1. Purpose: fasten a long extension tube, with a vacuum head at its end, to a robot's tool face.
2. Robot side: a face to ISO 9409-1-125-6-M10. It offers an 80 H7 centre hole, six M10 threads, 20 mm deep, and a 10 mm locating pin that stands out 10 mm. Threads and pin lie on a 125 mm circle, the pin halfway between two threads.
3. Tube side: 6061 aluminium tube, 55 mm outside and 35 mm inside. It stands square on the axis and is joined for good.
4. Load: 22 kg of head and carton, about 0.8 m from the tool face. The tube may be held level.
5. The screws are put in from the tube's side, with the tube in place.
6. Dry hall; 500 a year.

The tube is aluminium and stays on for good, so the adapter is 6061-T6 too and the two are welded. It is turned in one piece with its spigot, then drilled and reamed.

The disc is 200 mm across and 14 mm thick. M10 × 30 screws then reach 16 mm into the robot's threads. On the 125 mm circle their heads stay 27 mm clear of the tube, enough for the weld and a key.

A spigot 80 mm across and 6 mm long centres the tool. The reamed 10 mm hole goes right through and takes the pin, so the head returns at the same angle. A 30 mm hole runs through the middle.

Held level, the load bends the joint with 22 × 9.81 × 0.8 = 173 N m. On the tube's section that is 13 MPa, low enough for welded 6061.

CAD program (CadQuery, mm):

```python
"""Tool adapter. The robot's tool face is at z = 240, and z runs from it towards the tube."""

import cadquery as cq

FLANGE_OUT = 240
PLAY = 0.04  # off the shaft, in pilots and slip fits
LEAD = 0.5  # lead-in chamfers

TOOL_PLATE = 14
FLANGE_PIN_ANGLE = 90
TOOL_CIRCLE = 125  # ISO 9409-1-125-6-M10
TOOL_PILOT = 80

pilot = (
    cq.Workplane("XY", origin=(0, 0, FLANGE_OUT - 6))
    .circle((TOOL_PILOT - PLAY) / 2)
    .extrude(6)
    .faces("<Z")
    .edges()
    .chamfer(LEAD)
)

adapter = (
    cq.Workplane("XY", origin=(0, 0, FLANGE_OUT))
    .circle(200 / 2)
    .extrude(TOOL_PLATE)
    .faces("|Z")
    .edges()
    .chamfer(LEAD)
    .union(pilot)
)

# the bore, with a lead-in at both ends
adapter = (
    adapter.faces(">Z")
    .workplane(origin=(0, 0, 0))
    .hole(30)
    .edges("%CIRCLE")
    .edges(cq.selectors.RadiusNthSelector(0))
    .chamfer(LEAD)
)

# clearance holes for the M10 tool screws
adapter = (
    adapter.faces(">Z")
    .workplane(origin=(0, 0, 0))
    .polarArray(TOOL_CIRCLE / 2, 0, 360, 6)
    .hole(11)
)

# the reamed pin hole, with a lead-in on the tube side
result = (
    adapter.faces(">Z")
    .workplane(origin=(0, 0, 0))
    .polarArray(TOOL_CIRCLE / 2, FLANGE_PIN_ANGLE, 360, 1)
    .hole(10)
    .faces(">Z")
    .edges(cq.selectors.RadiusNthSelector(0))
    .chamfer(LEAD)
)
```
